Our drive's output is a 4 mm steel axle with a 2 mm cross hole. Drums and standard model car wheels with a 12 mm hexagon socket must fit on it and be changed by the user. Design the driver that stays on the axle.

Count from the cross hole's centre, outward positive. The wheel's inner face must rest at 5.0 mm, where an M3 lock nut on the axle's end presses it home. Its socket is 12.2 mm across flats and reaches back to 0.4 mm. Nothing may stand out of the hexagon where the socket slides over it. The gearbox ends at −18.4 mm.

The worst torque is 0.24 N m, together with a 10 N side pull. The driver is fitted once, on the bench, and not removed. Indoor use; 20,000 a year.

Users clamp wheels against this hub again and again, so I want metal. Pressed and sintered stainless steel gives the hexagon in one stroke and doesn't rust.

The hexagon is 12 mm across flats and 7 mm long, from −2 to 5 mm, and fills the socket's whole depth. Its corners are bevelled at both ends to find the socket. A short 8 mm boss stands on the gearbox side.

The bore is 4.03 mm and sits close on the axle. A 2 mm hole runs through two opposite flats in line with the axle's hole, for a spring pin. A pin 10 mm long ends 1 mm below each flat, so the socket slides over it. At 0.24 N m the pin carries 0.24 / 0.004 = 60 N on each side of the axle, which is little for spring steel. The wheel nut loads it more, for only the pin keeps the hub from sliding toward the gearbox. Tightened to 0.5 N m, an M3 nut pulls with about 0.5 / (0.2 × 0.003) = 830 N, or 415 N on each side. So the pin must be the heavy-duty slotted kind (ISO 8752), which bears 2.82 kN across both sides.

The cross hole lies square to the pressing direction, so it is drilled after sintering, and its mouth is countersunk to lead the pin in.

The part in CadQuery (millimetres):

```python
"""Wheel hub, along z from the hexagon's gearbox end.

That end is -2 mm in the brief's count, so the cross hole's centre is at z = 2.
The names that end in _Y count along the axle from the gearbox's middle.
"""

import math
import cadquery as cq

PLAY = 0.2  # of moulded fits, on the diameter
LEAD_IN = 0.3
AXLE_D = 4
CROSS_HOLE_D = 2
CROSS_MOUTH_D = 2.6
HUB_PIN_Y = 34.6
HUB_BORE = AXLE_D + 0.03
WHEEL_HUB_AF, WHEEL_HUB_L, WHEEL_HUB_Y = 12, 7, 32.6  # the 12 mm hexagon of model car wheels
WHEEL_HUB_BOSS_D, WHEEL_HUB_BOSS_H, WHEEL_HUB_BOSS_TAPER = 8, 1, 10


def hexagon(flats, rotation=0):
    radius = flats / 2 / math.cos(math.radians(30))
    angles = [math.radians(rotation + 60 * i) for i in range(6)]
    return (
        cq.Workplane("XY")
        .polyline([(radius * math.cos(a), radius * math.sin(a)) for a in angles])
        .close()
    )


def wheel_hub_blank(hole):
    face = (WHEEL_HUB_AF + PLAY) / 2
    end = [(0, 0), (face, 0), (face + LEAD_IN, LEAD_IN), (WHEEL_HUB_AF, LEAD_IN)]  # the corners' bevel ends in a flat, for the punch
    bevels = (
        cq.Workplane("XZ")
        .polyline(end + [(r, WHEEL_HUB_L - z) for r, z in reversed(end)])
        .close()
        .revolve(360, (0, 0), (0, 1))
    )
    boss = (
        cq.Workplane("YX")
        .circle(WHEEL_HUB_BOSS_D / 2)
        .extrude(WHEEL_HUB_BOSS_H, taper=WHEEL_HUB_BOSS_TAPER)
    )
    return (
        hexagon(WHEEL_HUB_AF, 30)
        .extrude(WHEEL_HUB_L)
        .intersect(bevels)
        .union(boss)
        .faces("<Z")
        .workplane(origin=(0, 0, 0))
        .hole(hole)
        .faces("<Z")
        .edges(cq.selectors.RadiusNthSelector(0))
        .chamfer(LEAD_IN)
    )


hub = wheel_hub_blank(HUB_BORE)

result = (
    hub.copyWorkplane(cq.Workplane("YZ", origin=(WHEEL_HUB_AF / 2, 0, HUB_PIN_Y - WHEEL_HUB_Y)))
    .pushPoints([(0, 0)])
    .cskHole(CROSS_HOLE_D, CROSS_MOUTH_D, 90)
)
```
